This shaft carries a thin sensing lever and turns an encoder. Heights are in mm from the encoder's mounting face, positive toward the lever.

- Two bearings with 4 mm bores, 3 mm wide, have their outer faces at −0.6 and +7.4. Their inner rings are 5.4 mm across; the flanges round them stand still.
- A wave washer, 0.4 mm thick as fitted, must be kept against the encoder-side bearing to preload the pair. That bearing has to be free to move along the shaft.
- The encoder's hub, 4 mm bore, needs shaft down to −14.
- The lever is a 3 mm brass tube, square to the shaft, with its axis 4 mm to one side at +10.3. The joint must not slip under 80 N mm.
- A fixed bar beside the lever has its face 7 mm from the shaft's axis.
- Make 80 a year.

Soldering is the lightest slip-free joint for a thin brass tube, so the spindle is brass too: C360, which also turns cleanly.

The tube lies in a slot, 3.1 mm wide and 2.2 mm deep, cut across the side of a 9.4 mm hub. That gives about 8 mm of soldered length, and the hub clears the bar by 2.3 mm.

Under the hub, a 5.2 mm shoulder, 0.5 mm high, bears on the inner ring only. Without it the hub would rub on the bearing's fixed flange. The seat beneath is 4.006 mm for a light press. The rest of the shaft is 3.988 mm, so the other bearing can move under the preload and the encoder's hub slips on. A 0.7 mm groove, 3.2 mm in diameter, takes an E-clip that holds the wave washer.

Shaft, groove and shoulder are turned in one chucking, which keeps them concentric. The top, 6.4 mm across, is turned in a second.

CAD program (build123d, mm):

```python
"""Spindle. The encoder's mounting face is at z = -1.5, so add 1.5 to z for heights from that face; z points toward the lever."""

from build123d import *

BRACKET_T = 4.8
HOUSING_Z = (-1.5, 5.3)
BEARING_BORE = 4
BEARING_W = 3
BEARING_FLANGE = (9.2, 0.6)
BEARING_Z = (HOUSING_Z[0] - BEARING_FLANGE[1], HOUSING_Z[1] + BEARING_FLANGE[1])  # their outer faces
WAVE_WASHER = (6, 4.1, 0.4)  # as fitted; it preloads the pair
SPINDLE_GROOVE, SPINDLE_CLIP_T = 3.2, 0.6  # DIN 6799
HUB_D, HUB_Z, SHOULDER_D, SHAFT_IN_ENCODER = 9.4, (6.4, 11.4), 5.2, 14
SHAFT_END = HOUSING_Z[0] - SHAFT_IN_ENCODER
HUB_TOP_D, HUB_TOP = 6.4, 17
BAR_H = 8
LEVER_D = 3
LEVER_OFFSET = 4
LEVER_Z = BRACKET_T + BAR_H / 2
BOTTOM = (Align.CENTER, Align.CENTER, Align.MIN)


def turned(profile):
    """A solid of revolution about z from (radius, z) points."""
    with BuildPart() as part:
        with BuildSketch(Plane.XZ):
            Polygon(*profile, align=None)
        revolve(axis=Axis.Z)
    return part.part


def tube(outside, inside, length, align=BOTTOM):
    with BuildPart() as part:
        Cylinder(outside / 2, length, align=align)
        Hole(inside / 2, 2 * length)
    return part.part


SHAFT_D, SEAT_D = BEARING_BORE - 0.012, BEARING_BORE + 0.006  # the preloaded bearing and the encoder's hub slip on; the other bearing's seat is k5
SEAT_Z, CLIP_Z = BEARING_Z[1] - BEARING_W, BEARING_Z[0] - WAVE_WASHER[2] - SPINDLE_CLIP_T
SPINDLE_PROFILE = [(SHAFT_D / 2 - 0.4, SHAFT_END), (SHAFT_D / 2, SHAFT_END + 0.4), (SHAFT_D / 2, SEAT_Z - 0.5), (SEAT_D / 2, SEAT_Z), (SEAT_D / 2, BEARING_Z[1]),
                   (SHOULDER_D / 2, BEARING_Z[1]), (SHOULDER_D / 2, HUB_Z[0]), (HUB_D / 2, HUB_Z[0]), (HUB_D / 2, HUB_Z[1]),
                   (HUB_TOP_D / 2, HUB_Z[1]), (HUB_TOP_D / 2, HUB_TOP - 0.8), (HUB_TOP_D / 2 - 0.8, HUB_TOP)]
LEVER_SLOT, SPINDLE_CLIP_SLOT = LEVER_D + 0.1, SPINDLE_CLIP_T + 0.1

with BuildPart() as spindle:
    add(turned([(0, SHAFT_END), *SPINDLE_PROFILE, (0, HUB_TOP)]))
    with Locations((0, 0, CLIP_Z)):
        add(tube(SHOULDER_D, SPINDLE_GROOVE, SPINDLE_CLIP_SLOT), mode=Mode.SUBTRACT)
    with Locations((0, -LEVER_OFFSET + LEVER_D / 2 - HUB_D / 2, LEVER_Z)):  # the lever is soldered in here
        Box(2 * HUB_D, HUB_D, LEVER_SLOT, mode=Mode.SUBTRACT)

result = spindle.part
```
